A 1 mm steel rope (7 × 19) comes off a drum at an angle and has to be turned through 58° so that it drops straight out of the case. This guide does that, turning on a fixed steel axle of 5.8 mm diameter between two walls 20.1 mm apart. As the drum unwinds, the rope leaves it up to 3 mm to each side of the middle and must be free to follow. It runs at up to 1 m/s. The load on the axle is about 19 N in use and 71 N at worst. No other part comes closer than 11.8 mm to the axle's centre. It gets no oil after assembly. Yearly need: 50,000.

Rope life wants a large bend, while the neighbours allow 11.8 mm of radius. I give the tread a 10 mm radius, 20 rope diameters across, and add 1.5 mm lips to keep the rope on. The lips reach 11.5 mm. The tread is flat between them, because a groove would hold the rope in the middle while it needs to follow the drum's turns.

Acetal runs dry on steel. The bore is 6 mm in the middle and, with its draft, 6.24 mm at the ends, so a new roller bears only on a short length in the middle. If 2 mm of it carries, the worst load gives 71 / (5.8 × 2) = 6 MPa, a tenth of acetal's yield strength of about 60 MPa. The bore wears in there until more of its length carries; 0.12 mm of wear would bring in all of it. Until then heat is the limit, not strength: at 1 m/s of rope the bore slides at 3 / 10.5 = 0.29 m/s, and 19 N on 2 mm is 1.6 MPa, which makes 0.47 MPa·m/s, while dry acetal stands only about 0.1 without pauses. But a pull of the rope's whole 1.5 m slides the bore 0.43 m and, at a friction of 0.3, makes 0.3 × 19 × 0.43 = 2.4 J, which warms the 4 g roller by less than 1 K. So a new roller stands short pulls with pauses, but not steady running at that speed; once 10 mm carries, it is under 0.1. The length of 19.7 mm leaves 0.4 mm of end play.

It is injection moulded, with two side cores for the tread. A solid roller would sink, so it is cored from both ends to a hub, a rim and a middle web, each about 1.5 mm thick. The hub stands 0.3 mm past the lips, so only its small end faces can rub on the walls.

The model, in CadQuery:

```python
"""Roller."""

from math import radians, tan
import cadquery as cq

DRAFT, FINE_DRAFT, PLAY = 1, 0.7, 0.2
SHEET, DEPTH = 0.8, 11
INSIDE = DEPTH - SHEET
SHOULDER_HOLE = 6
SQUEEZE = 0.3
ROPE_D = 1
ROLLER_R = 10 * ROPE_D
ROLLER_W, ROLLER_LIP, ROLLER_WALL, ROLLER_NOSE = 2 * INSIDE - SQUEEZE - 2 * PLAY, 1.5, 1.5, 0.3


def rise(length, angle):
    return length * tan(radians(angle))


def turned(points):
    """A body of revolution about z from its corners: (radius, height), or (radius, height, fillet)."""
    corners = [p[:2] for p in points]
    section = cq.Sketch().polygon(corners + corners[:1])
    for radius, height, rounding in (p for p in points if p[2:]):
        corner = cq.selectors.NearestToPointSelector((radius, height, 0))
        section = section.reset().vertices(corner).fillet(rounding)
    return cq.Workplane("XZ").placeSketch(section.reset()).revolve(360, (0, 0, 0), (0, 1, 0))


half, bore = ROLLER_W / 2, SHOULDER_HOLE / 2
side, web, lean = half - ROLLER_NOSE, ROLLER_WALL / 2, rise(half, DRAFT)
hub, rim, lip = bore + ROLLER_WALL, ROLLER_R - ROLLER_WALL, ROLLER_R + ROLLER_LIP

result = turned([
    (bore, 0), (ROLLER_R, 0), (ROLLER_R, side - 2, 1), (lip, side - 1), (lip, side), (rim + lean, side),
    (rim, web, 0.6), (hub + lean, web, 0.6), (hub, half), (bore + rise(half, FINE_DRAFT), half),
]).mirror("XY", union=True)
```
